Design the cover that closes the gear room of a micro servo and fixes the servo to its frame. Heights are from the joint face under it, lengths from mid-case. At +5.5 a 4 × 9 × 2.5 bearing, pressed on the output shaft, has its underside at 5.5 and takes 313 N; a 4.9 mm spline rises from its top. Two flanged bushes, 2.53 mm across and pressed into 2.5 mm seats, 1.6 mm long above 0.2 mm flanges, have their thrust faces at 5.6 (axis −0.8, 170 N) and 1.6 (axis −6.2). A 10.2 mm wheel turns on the output from 1.75 to 5.35, and an 8.8 mm wheel on the −0.8 axis reaches up to 1.35. The case below is 23 × 12 mm, with a swell to 12.7 mm across round the motor, and has a 0.5 mm spigot of 21.56 × 10.56 mm and M1.4 screws that come up 2 mm at ±10.3, ±4.8. The frame has a 23.4 × 12.9 mm opening, its face at 1.0, and M2 screws at 27.8 × 7 mm, or one in the middle of each end. It is used in damp grass; 5,000 a year.

Bearing seat, bush seats and mounting lugs belong in one piece, so that the shaft's load goes straight into the frame. I mill it from 6061-T6 and anodise it against damp. All that locates the gears is cut in one holding.

The walls are 0.7 mm, which leaves a 10.6 mm wide room for the 10.2 mm wheel. The ceiling has two levels, 1.8 and 5.8 mm, so each bush sits close to its pinion. The bearing slides into a 9.015 mm seat, because its inner ring is already pressed on the shaft and the cover must lift off. Anodising closes this seat to 9.007 mm, and the bush pressed in at −0.8 swells the 0.54 mm wall between them into it. So both bushes go in first, and flat-ended reamers then bring their bores and the bearing seat back to size in one holding. A 0.1 mm relief keeps the inner ring off the roof, and a 5.2 mm hole clears the spline.

The lugs are 1.6 mm thick and 31.8 mm over all, with 2.2 mm holes and an open 2.6 mm notch for the single screw. The corners stay solid for threads 2.8 mm deep.

CAD program (CadQuery, mm):

```python
"""Top cover. Heights here are from the servo's base, so the joint face under the cover lies at z = 18.7."""

import math
import cadquery as cq

LENGTH, WIDTH, CORNER_R = 23, 12, 1
HIGH_SEAM = 18.7
RIM = 26.6
PAD_TOP = 27
BOSS_TOP = 27.4
RIM_CHAMFER, PAD_CHAMFER, ROOT_R, EDGE_BREAK = 0.3, 0.15, 0.2, 0.1
BOSS_D, SPLINE_HOLE_D = 9.2, 5.2
PAD_R, PAD_END, PAD_HALF, PAD_CORNER_R, PAD_WAIST_R, PAD_HOLLOW_R = 5.3, -10.1, 4.9, 2, 36, 14
LUG_SPAN, LUG_LOW, LUG_TOP, LUG_R = 31.8, 19.7, 21.3, 1.5
LUG_HOLE_D, LUG_PITCH_X, LUG_PITCH_Y = 2.2, 27.8, 7  # for M2 screws, round a frame opening of 23.4 x 12.9, which passes the swell
NOTCH_W, NOTCH_X, NOTCH_R = 2.6, 13.5, 0.8
SCREW_D = 1.4
SCREW_PITCH = 0.3
SCREW_INSET = 1.2
TAP_DEPTH = 2.8
TAP_DRILL_DEPTH = 3.6
SCREW_X, SCREW_Y = LENGTH / 2 - SCREW_INSET, WIDTH / 2 - SCREW_INSET
MESHES = [(0.15, 10, 48, 4.275), (0.15, 11, 61, 5.4), (0.3, 8, 28, 5.4), (0.3, 9, 33, 6.3)]
CENTRES = [centres for *_, centres in MESHES]
OUTPUT_X = 5.5
MID_X = OUTPUT_X - CENTRES[3]
END_X = MID_X - CENTRES[2]
WALL, ROOM_CLIP, ROOM_R = 0.7, 2.7, 2.8
LEAD_IN = 0.15
SLIP = 0.015
DECK_LOW, DECK = 16.3, 17.9  # lower and upper face of the floor under these gears, in the case below; a bush is as long as that floor is thick
STEP_X, STEP_CEILING, CEILING = -4.4, 20.5, 24.5
BUSH_D = 2.5
BUSH_L = DECK - DECK_LOW
BUSH_SEAT_L = BUSH_L + 0.1
TOP_BEARING = (4, 9, 2.5)
TOP_BEARING_LOW = 24.2
TOP_RELIEF_D = 7.8
TOP_RELIEF_H = 0.1
TOP_SEAT_D = TOP_BEARING[1] + SLIP
SPLINE_LOW = TOP_BEARING_LOW + TOP_BEARING[2]


def level(z):
    return cq.Workplane("XY", origin=(0, 0, z))


def root_edges(part):
    """The edges round the foot of the topmost step."""
    shoulder = part.faces("|Z").faces(">Z[-2]").val()
    return part.newObject(shoulder.innerWires()[0].Edges())


def bore(d, low, high, mouth=None, lead_in=LEAD_IN):
    """The room of a round seat about z, with a lead-in at its "low" or "high" mouth."""
    r, a, b = d / 2, lead_in * (mouth == "low"), lead_in * (mouth == "high")
    wall = [(r + a, low), (r, low + a), (r, high - b), (r + b, high)]
    profile = [(0, low), *dict.fromkeys(wall), (0, high)]
    return cq.Workplane("XZ").polyline(profile).close().revolve(360, (0, 0, 0), (0, 1, 0))


def drilled(d, low, depth):
    """The room of a blind hole drilled upward, with the 140 degree point."""
    tip = low + depth + d / 2 * math.tan(math.radians(20))
    profile = [(0, low), (d / 2, low), (d / 2, low + depth), (0, tip)]
    return cq.Workplane("XZ").polyline(profile).close().revolve(360, (0, 0, 0), (0, 1, 0))


def grid(tool, dx, dy):
    """Four copies of a tool, at the corners of a dx by dy rectangle."""
    return cq.Workplane("XY").rarray(dx, dy, 2, 2).eachpoint(lambda loc: tool.val().moved(loc))


def room_outline(start=None):
    """The room inside the walls, its corners clipped for the screws; from x = start on, if that is given."""
    x, y = LENGTH / 2 - WALL, WIDTH / 2 - WALL
    clip = ROOM_CLIP
    end = [(x - clip, -y), (x, clip - y), (x, y - clip), (x - clip, y)]
    other = [(-a, -b) for a, b in end] if start is None else [(start, y), (start, -y)]
    return cq.Sketch().polygon([*end, *other, end[0]]).vertices().fillet(ROOM_R)


def pad_outline():
    """Round about the output, with hollow sides and a hollow end that touch the rounded corners."""
    head, corner = cq.Vector(OUTPUT_X, 0), cq.Vector(PAD_END + PAD_CORNER_R, PAD_HALF - PAD_CORNER_R)
    a, b, span = PAD_R + PAD_WAIST_R, PAD_CORNER_R + PAD_WAIST_R, (corner - head).Length
    angle = math.atan2(corner.y - head.y, corner.x - head.x) - math.acos((a * a + span * span - b * b) / (2 * a * span))
    waist = head + cq.Vector(a * math.cos(angle), a * math.sin(angle))
    hollow = cq.Vector(corner.x - math.sqrt((PAD_HOLLOW_R + PAD_CORNER_R) ** 2 - corner.y ** 2), 0)
    touches = [
        head + (waist - head) * (PAD_R / a),
        corner + (waist - corner) * (PAD_CORNER_R / b),
        corner + (hollow - corner).normalized() * PAD_CORNER_R,
    ]
    p, q, r = [(t.x, t.y) for t in touches]
    p2, q2, r2 = [(t.x, -t.y) for t in touches]
    return (
        level(RIM)
        .moveTo(*p2)
        .threePointArc((OUTPUT_X + PAD_R, 0), p)
        .radiusArc(q, PAD_WAIST_R)
        .radiusArc(r, -PAD_CORNER_R)
        .radiusArc(r2, PAD_HOLLOW_R)
        .radiusArc(q2, -PAD_CORNER_R)
        .radiusArc(p2, PAD_WAIST_R)
        .close()
    )


body = cq.Sketch().rect(LENGTH, WIDTH).vertices().fillet(CORNER_R)

notches = (
    level(LUG_LOW)
    .pushPoints([(LUG_SPAN / 2, 0), (-LUG_SPAN / 2, 0)])
    .slot2D(LUG_SPAN - 2 * NOTCH_X + NOTCH_W, NOTCH_W)
    .extrude(LUG_TOP - LUG_LOW)
)
lugs = (
    level(LUG_LOW)
    .rect(LUG_SPAN, WIDTH)
    .extrude(LUG_TOP - LUG_LOW)
    .edges("|Z")
    .fillet(LUG_R)
    .cut(notches)
    .edges("|Z")
    .filter(lambda e: abs(e.Center().x) > LUG_SPAN / 2 - 1e-4 and abs(e.Center().y) < NOTCH_W)
    .fillet(NOTCH_R)
)

# the fillet between the lugs and the end walls
roots = (
    level(LUG_TOP - ROOT_R)
    .box(LUG_SPAN, 2 * WIDTH, ROOT_R, centered=(True, True, False))
    .union(level(LUG_TOP).placeSketch(body).extrude(2 * ROOT_R))
)
roots = (
    root_edges(roots)
    .fillet(ROOT_R)
    .intersect(level(LUG_TOP).box(2 * NOTCH_X - NOTCH_W - 4 * EDGE_BREAK, WIDTH, 4 * ROOT_R))
)

cover = level(HIGH_SEAM).placeSketch(body).extrude(RIM - HIGH_SEAM).faces(">Z").edges().chamfer(RIM_CHAMFER)
cover = cover.union(pad_outline().extrude(PAD_TOP - RIM)).faces(">Z").edges().chamfer(PAD_CHAMFER)
cover = root_edges(cover).fillet(ROOT_R)
boss = level(PAD_TOP).center(OUTPUT_X, 0).circle(BOSS_D / 2).extrude(BOSS_TOP - PAD_TOP)
cover = cover.union(boss).faces(">Z").edges().chamfer(PAD_CHAMFER)
cover = root_edges(cover).fillet(ROOT_R)

# Lugs
cover = (
    cover.union(lugs)
    .union(roots)
    .cut(grid(bore(LUG_HOLE_D, LUG_LOW, LUG_TOP, "high", EDGE_BREAK), LUG_PITCH_X, LUG_PITCH_Y))
)

# Gear room in two levels
cover = (
    cover.cut(level(HIGH_SEAM).placeSketch(room_outline()).extrude(STEP_CEILING - HIGH_SEAM))
    .cut(level(STEP_CEILING).placeSketch(room_outline(start=STEP_X)).extrude(CEILING - STEP_CEILING))
)

# Bearing seat, its relief for the inner ring, and the seats of the two upper bushes
bush_seat = bore(BUSH_D, 0, BUSH_SEAT_L, "low", EDGE_BREAK)
cover = (
    cover.cut(bore(TOP_SEAT_D, CEILING, SPLINE_LOW, "low").translate((OUTPUT_X, 0, 0)))
    .cut(bore(TOP_RELIEF_D, SPLINE_LOW, SPLINE_LOW + TOP_RELIEF_H).translate((OUTPUT_X, 0, 0)))
    .cut(bore(SPLINE_HOLE_D, SPLINE_LOW, BOSS_TOP).translate((OUTPUT_X, 0, 0)))
    .cut(bush_seat.translate((MID_X, 0, CEILING)))
    .cut(bush_seat.translate((END_X, 0, STEP_CEILING)))
)

# Tapped corners
cover = (
    cover.cut(grid(bore(SCREW_D, HIGH_SEAM, HIGH_SEAM + TAP_DEPTH, "low", EDGE_BREAK), 2 * SCREW_X, 2 * SCREW_Y))
    .cut(grid(drilled(SCREW_D - SCREW_PITCH, HIGH_SEAM, TAP_DRILL_DEPTH), 2 * SCREW_X, 2 * SCREW_Y))
)

result = cover
```
